This is the outboard side and floor of the sprung arm that carries the right drive wheel. A separate 3 mm inboard plate carries the motor; its inner face lies 46 mm from yours, and the two become one rigid frame.

Datum: the wheel's axis.
- Pivot: a 10 mm pin, 105 mm ahead and 44 below.
- Droop stop: the pivot's block under the chassis, whose lower front edge lies 125 ahead and 53 below. Your floor's nose meets it when the wheel has dropped 16 mm.
- Spring seat: on the floor's top face, 56 below and 50 ahead, held by one M5 from below.
- Wheel bearing housing: on your outboard face, with a 34 mm pilot 3 mm long and four M4 at 48 along by 22 high.
- Motor screws: four M4 on a 35 mm circle in the inboard plate, driven from your side.
- Chassis: underside 33 above, open from 80 ahead to 80 behind at your side, and from 30 ahead to 44 behind at the inboard plate. The wheel rises 11 mm.
- Floor clearance: at least 12 mm.

Motor and wheel must share one axis. At worst the wheel carries 490 N, 24 mm outboard of your outer face. Ten a year, on mopped floors.

One 3 mm mild steel blank, laser-cut and bent once, gives both the side and the floor. The floor runs in to meet the inboard plate, where it is welded.

With 490 N at the wheel, which stands outboard, the pivot loads this side with about 280 N. That bends it at the spring by 280 x 55 = 15 N m. It is 74 mm tall there, so it sees about 6 MPa. The wheel's overhang is harder on it: 490 x 25.5, from the middle of the sheet, is 12.5 N m, and bends the side across its 3 mm. Spread over only the 62 mm of the housing's flange, that is about 134 MPa, still under the 235 at which the steel yields. The 3 mm thickness matches the length of the housing's pilot.

The 34 mm seat is bored after welding, in line with the motor's, so bending and welding errors do not reach the shafts. Four 8 mm holes break into its edge and let the motor's screws and their driver through. The 5.4 mm holes take clinch nuts for the housing, since 3 mm is thin for M4 threads.

The top edge lies 23 mm above the axis and slopes down from 37 mm ahead. The inboard plate has the same outline, and at full rise it still clears the chassis by about 1.7 mm where its opening begins. The underside stands 16 mm off the floor. Zinc plating resists the mop water.

The part in build123d (millimetres):

```python
"""Right swing arm."""

import math
from build123d import *

WHEEL_D = 150
AXLE_Z = WHEEL_D / 2
SWING_IN, SWING_OUT, SWING_T, SWING_Z = 159, 211, 3, 16
PIVOT_Y, PIVOT_Z, PIVOT_D = -105, 31, 10  # so low that backing or braking takes only 0.3 of its thrust off the tyre
SWING_NOSE = PIVOT_Y - 20
SWING_SIDE = [(SWING_NOSE, SWING_Z), (37, SWING_Z), (37, 98), (-37, 98), (SWING_NOSE, PIVOT_Z + 14)]
SPRING_Y = -50
MOTOR_PCD = 35
CLINCH_HOLE = 5.4
HOUSING_PILOT = 34
HOUSING_PITCH = (22, 48)


def polar(radius, degrees):
    return radius * math.cos(math.radians(degrees)), radius * math.sin(math.radians(degrees))


def grid(across, along, x=0, y=0):
    """The four corners of a hole pattern."""
    return [(x + i * across / 2, y + j * along / 2) for j in (-1, 1) for i in (1, -1)]


def folded(path, thickness):
    """The section of a sheet folded along a middle line, with an inside radius of one thickness."""
    with BuildSketch(mode=Mode.PRIVATE) as strip:
        with BuildLine():
            FilletPolyline(*path, radius=1.5 * thickness)
        trace(line_width=thickness)
    return strip.sketch


SWING_HALF = (SWING_OUT - SWING_IN - SWING_T) / 2
SWING_WEB = SWING_Z + SWING_T / 2 - AXLE_Z
SWING_PATH = [(SWING_HALF, AXLE_Z), (SWING_HALF, SWING_WEB), (SWING_T / 2 - SWING_HALF, SWING_WEB)]
MOTOR_SCREWS = [polar(MOTOR_PCD / 2, 45 + 90 * k) for k in range(4)]


def swing_side():
    """The outline of both sides of a swing arm, as (y, z) from the wheel's axis."""
    with BuildSketch(mode=Mode.PRIVATE) as side:
        Polygon(*[(y, z - AXLE_Z) for y, z in SWING_SIDE], align=None)
        fillet(side.vertices().sort_by(Axis.Y)[2:], 8)
        with Locations((PIVOT_Y, PIVOT_Z - AXLE_Z)):
            Circle(PIVOT_D / 2, mode=Mode.SUBTRACT)
    return side.sketch


def make_left_swing_arm(stock=0):
    """With its cheek, a channel that is open above: the pilots of motor and bearing housing sit in H7 seats, which are bored in line after welding."""
    with BuildPart() as part:
        extrude(Plane.XZ * folded(SWING_PATH, SWING_T), amount=150, both=True)
        extrude(Plane.YZ * swing_side(), amount=50, both=True, mode=Mode.INTERSECT)
        with BuildSketch(Plane.YZ):
            Circle(HOUSING_PILOT / 2 - stock)
            with Locations(*MOTOR_SCREWS):  # the motor's screws and their driver pass here
                Circle(4)
            with Locations(*grid(*HOUSING_PITCH[::-1])):
                Circle(CLINCH_HOLE / 2)
        extrude(amount=50, mode=Mode.SUBTRACT)
        with Locations((0, SPRING_Y, 0)):
            Hole(5.5 / 2)
    return part.part


stock = 0

result = mirror(make_left_swing_arm(stock), Plane.YZ)
```
